This is the insulating base of a 480 V three-pole fused switch, 500 a year. Fuses are changed with the line side live, and no finger may reach it. Faults reach 10 kA.

Datums: underside z 0, crossbar y 0, middle pole x 0.

- Poles: x −40, 0, 40.
- Side frames: inner faces x ±69.3, ledges below with M4 at x ±83, y ±80.
- Crossbar: hexagon 15.9, z 32. Its 2.28 mm blades reach toward −y and swing up 30 degrees.
- Line jaws y −55, 12 wide; hinge clips y 0, 28 wide; both screwed under the straps.
- Copper straps 8 × 36 × 4.76: y −67, 12, 64, undersides z 6.5.
- Fuses 10 × 38: y 38.
- Arc chutes 23 × 26 (35.5 over tabs): y −60, up to z 71. A shield covers them, screwed at x ±60, y −81.
- A steel crank at x 62.7 to 69 strikes the floor at z 8.
- Pawl spring, 11 outside and 9.2 inside: stands on the floor at x 72.9, y 80.

Barriers, pockets and a protective wall all have to insulate, so I mould them as one piece in BMC, with an 8 mm floor and one degree of draft.

Barriers 5 mm thick part the poles. They stand 32 mm above the floor in general and 63 mm around the arc chutes, up to the shield. One of the outer ones also keeps the crank away from its pole.

A wall of the same 63 mm shuts the line jaws off from the fuses. The blades pass it through slits 4.4 mm wide at the bottom and 6.2 mm at the top, too narrow for a finger. They open upwards, so the tool draws straight out.

Straps lie in pockets 1.5 mm deep and cannot turn as they are screwed down. Their screws thread into copper; only the shield's two screws cut into the moulding, in posts 13 mm across at the foot. Deeper recesses make room for the jaws and clips under the straps, and a notch across the barriers clears the crossbar. A small peg stands on one lug and keeps the pawl spring in its place.

The part in FreeCAD (millimetres):

```python
"""Switch base."""

import math

import FreeCAD as App
import Part
from FreeCAD import Vector

LINK = 2.28
DRAFT, M4_CORED = 1, 4.7
FLOOR = 8
POLES = (-40, 0, 40)
STRAP_W = 8
STRAP_PITCH = 12
SUNK = 1.5
JAW_R = 55
EYE_R = 14
CLIP_T, HINGE_T = 0.61, 0.46
CONTACTS = [(-JAW_R, 12, CLIP_T), (0, 2 * EYE_R, HINGE_T)]  # line jaw and hinge clip: place, width, thickness
CLIP_PITCH = 28
CLIPS = (2 * STRAP_PITCH, 2 * STRAP_PITCH + CLIP_PITCH)
STRAPS = (-JAW_R - STRAP_PITCH, STRAP_PITCH, CLIPS[1] + STRAP_PITCH)
CHUTE_Y, CHUTE_W, CHUTE_L, CHUTE_H, GROOVE, CHEEK = -60, 20, 26, 63, 3, 1.5
BARRIER, SCREEN_Y, BASE_L = 5, -38, 178
SHIELD_SCREWS = [(-60, -81), (60, -81)]
FRAME_X = 69.3
FRAME_FACE = FRAME_X + LINK
FIXING_X = 83
LUG_Y = 80
PAWL_X = FRAME_FACE + 0.2
PAWL_PEG = (PAWL_X + LINK / 2, LUG_Y)

Z = Vector(0, 0, 1)
SLOPE = math.tan(math.radians(DRAFT))


def both_legs(leg):
    return [(-x, z) for x, z in reversed(leg)] + leg


def cored(shape, places, d, z, depth):
    """Moulded holes that narrow from d at the face z."""
    return shape.cut([Part.makeCone(d / 2, d / 2 - depth * SLOPE, depth, Vector(x, y, z), -Z) for x, y in places])


def outline(points):
    return Part.Face(Part.makePolygon(points + points[:1]))


def drafted(x, y, length, width, height):
    """Block that stands on the floor with its low corner at x, y and narrows upwards."""
    wires = []
    for z in (0, height):
        s = z * SLOPE
        x1, x2, y1, y2 = x + s, x + length - s, y + s, y + width - s
        wires.append(Part.makePolygon([Vector(x1, y1, z), Vector(x2, y1, z), Vector(x2, y2, z),
                                       Vector(x1, y2, z), Vector(x1, y1, z)]))
    return Part.makeLoft(wires, True, True)


def pocket(x, y, length, width, depth):
    """Cutter centred on x, y that goes depth into the floor."""
    return Part.makeBox(length, width, 2 * depth, Vector(x - length / 2, y - width / 2, -depth))


# floor with a pair of lugs at each end; z = 0 is its top
lug_r = 9
side, neck, edge = FRAME_X - 0.3, LUG_Y - lug_r, BASE_L / 2
s = FLOOR * SLOPE
middle = outline([Vector(x, -neck, z) for x, z in both_legs([(side, -FLOOR), (side - s, 0)])])
middle = middle.extrude(Vector(0, 2 * neck, 0))

end = outline([Vector(-side, y, z) for y, z in ((neck, -FLOOR), (edge, -FLOOR), (edge - s, 0), (neck, 0))])
end = end.extrude(Vector(2 * side, 0, 0))
# the draft rounds the inner corners beside the lugs
end = end.cut([Part.makeCone(0, s, FLOOR, Vector(x, neck, -FLOOR)) for x in (-side, side)])
ends = [end]
for sign in (-1, 1):
    lug = outline([Vector(sign * side, y, z)
                   for y, z in ((neck, -FLOOR), (edge, -FLOOR), (edge - s, 0), (neck + s, 0))])
    ends.append(lug.extrude(Vector(sign * (FIXING_X - side), 0, 0)))
    centre = Vector(sign * FIXING_X, LUG_Y, -FLOOR)
    ends.append(Part.makeCone(lug_r, lug_r - s, FLOOR, centre, Z, 180).rotated(centre, Z, -90 * sign))
ends += [part.rotated(Vector(0, 0, 0), Z, 180) for part in ends]
base = middle.multiFuse(ends).removeSplitter()

for end_y, height in ((87, 32), (SCREEN_Y + BARRIER, CHUTE_H)):  # barriers between the poles
    barriers = [drafted(x - BARRIER / 2, -87, BARRIER, end_y + 87, height) for x in (-60, -20, 20, 60)]
    base = base.multiFuse(barriers).removeSplitter()

# wall that shuts the line jaws off from the fuses
wall = drafted(-1.5 * POLES[2], SCREEN_Y - BARRIER / 2, 3 * POLES[2], BARRIER, CHUTE_H)
base = base.fuse(wall).removeSplitter()

# slits for the blades
slits = []
for pole in POLES:
    slit = outline([Vector(pole + x, SCREEN_Y - BARRIER, z) for x, z in both_legs([(2.2, 14), (3.1, CHUTE_H + 1)])])
    slits.append(slit.extrude(Vector(0, 2 * BARRIER, 0)))
base = base.cut(slits)

for places, radius, height in ((SHIELD_SCREWS, 6.5, CHUTE_H), ([PAWL_PEG], 4, 8)):
    pegs = []
    for x, y in places:
        foot = Vector(x, y, 0)
        peg = Part.makeCone(radius, radius - height * SLOPE, height, foot)
        pegs.append(peg.rotated(foot, Z, 90))  # puts the seam of a screw boss inside its barrier
    base = base.multiFuse(pegs).removeSplitter()

# room for the crossbar
room = outline([Vector(-FRAME_X, y, z) for y, z in both_legs([(10, 13.5), (11, 33)])])
base = base.cut(room.extrude(Vector(2 * FRAME_X, 0, 0)))

base = base.cut([pocket(x, y, STRAP_W + 0.3, 3 * STRAP_PITCH + 0.5, SUNK) for x in POLES for y in STRAPS])
for y, width, t in CONTACTS:  # room for the contacts and for the screws that draw them up to the straps
    base = base.cut([pocket(x, y, 16, width + 0.5, SUNK + t + 0.3) for x in POLES])
    base = cored(base, [(x, y) for x in POLES], 9.5, 0, FLOOR)
groove_x = (CHUTE_W + CHEEK) / 2
base = base.cut([pocket(x + dx, CHUTE_Y, CHEEK + 0.3, CHUTE_L + 0.4, GROOVE)
                 for x in POLES for dx in (-groove_x, groove_x)])
base = cored(base, [(x, y + n * STRAP_PITCH) for x in POLES for y in STRAPS for n in (-1, 0, 1)], M4_CORED, 0, FLOOR)
base = cored(base, [(x, y) for x in (-FIXING_X, FIXING_X) for y in (-LUG_Y, LUG_Y)], M4_CORED, 0, FLOOR)
base = cored(base, SHIELD_SCREWS, 3.6, CHUTE_H, 14)

result = base.removeSplitter()
Part.show(result)
```
